Directly under the 2 mm top sheet of a driverless truck's hood, one part takes the screws of the sensor pole and of the handrail, 150 a year. The datum is the pole's axis. The pole's foot has four M8 screws on a 62 mm square, and a cable passes down its middle in a grommet for a 25 mm hole. The handrail's two 22 mm posts stand 52 mm behind the axis and 352 mm to each side, each with one M8 screw from above. People push the rail, 130 mm above the sheet, with 300 N at each post and lean on it with 250 N at each. Two webs at ±64 mm support the part from below, from 36 mm ahead to 63 mm behind. The nuts of a signal tower (45 mm ahead, 240 mm aside) and an antenna (34 mm ahead, 302 mm aside) must stay free. The hood slopes away from 72 mm behind.

The screws come from above and nuts under the hood would be awkward to hold, so the plate itself carries the threads. At 8 mm it gives M8 more than six turns. It is laser-cut and tapped.

Its middle is broad, from 48 mm ahead of the pole to 63 mm behind, and covers the pole's foot and both webs. From there two arms run out to the handrail posts. They're only 41 mm wide, because the nuts of tower and antenna hang in the space ahead of them and the hood slopes away behind.

The arms set the material. Leaning on a post bends its arm with 250 N × 202 mm / 437 mm³ = 115 MPa, and pushing the rail twists it with about 55 MPa more. S355 keeps a good margin on that. A 30 mm radius leads each arm into the middle, where the bending is greatest.

CAD program (CadQuery, mm):

```python
"""Head plate. x runs rearward, and the pole's axis stands at x = 260, y = 0; z = 0 is the underside."""

import cadquery as cq

HEAD_T, HEAD_X0, HEAD_X1 = 8, 212, 323  # plate under pole and handrail
POLE_X = 260
FOOT_PITCH = 62
HANDRAIL_X = 312
HANDRAIL_Y = 352
WAY_D = 25
SIDES = (-1, 1)


def grid_of(a, b):
    return [(i * a / 2, j * b / 2) for i in SIDES for j in SIDES]


def mirrored(*corners):
    """Corners on the +y side, followed by their mirror images."""
    return [*corners, *[(x, -y) for x, y in corners[::-1]]]


FOOT_SCREWS = [(POLE_X + x, y) for x, y in grid_of(FOOT_PITCH, FOOT_PITCH)]
RAIL_POSTS = [(HANDRAIL_X, s * HANDRAIL_Y) for s in SIDES]

arm = HANDRAIL_X - 30
plate = (
    cq.Workplane("XY")
    .polyline(mirrored((HEAD_X0, 85), (arm, 135), (arm, HANDRAIL_Y + 22), (HEAD_X1, HANDRAIL_Y + 22)))
    .close()
    .extrude(HEAD_T)
)

# inner corners of the arms, then the front corners, then the arm ends
plate = (
    plate.edges("|Z")
    .edges(cq.selectors.BoxSelector((arm - 1, -136, -1), (arm + 1, 136, HEAD_T + 1)))
    .fillet(30)
)
plate = plate.edges("|Z").edges("<X").fillet(10)
plate = plate.edges("|Z").edges("<Y or >Y").fillet(8)

plate = (
    plate.faces(">Z")
    .workplane(origin=(0, 0, 0))
    .pushPoints(FOOT_SCREWS + RAIL_POSTS)
    .hole(8)
    .faces(">Z")
    .workplane(origin=(0, 0, 0))
    .pushPoints([(POLE_X, 0)])
    .hole(WAY_D)
)

result = plate
```
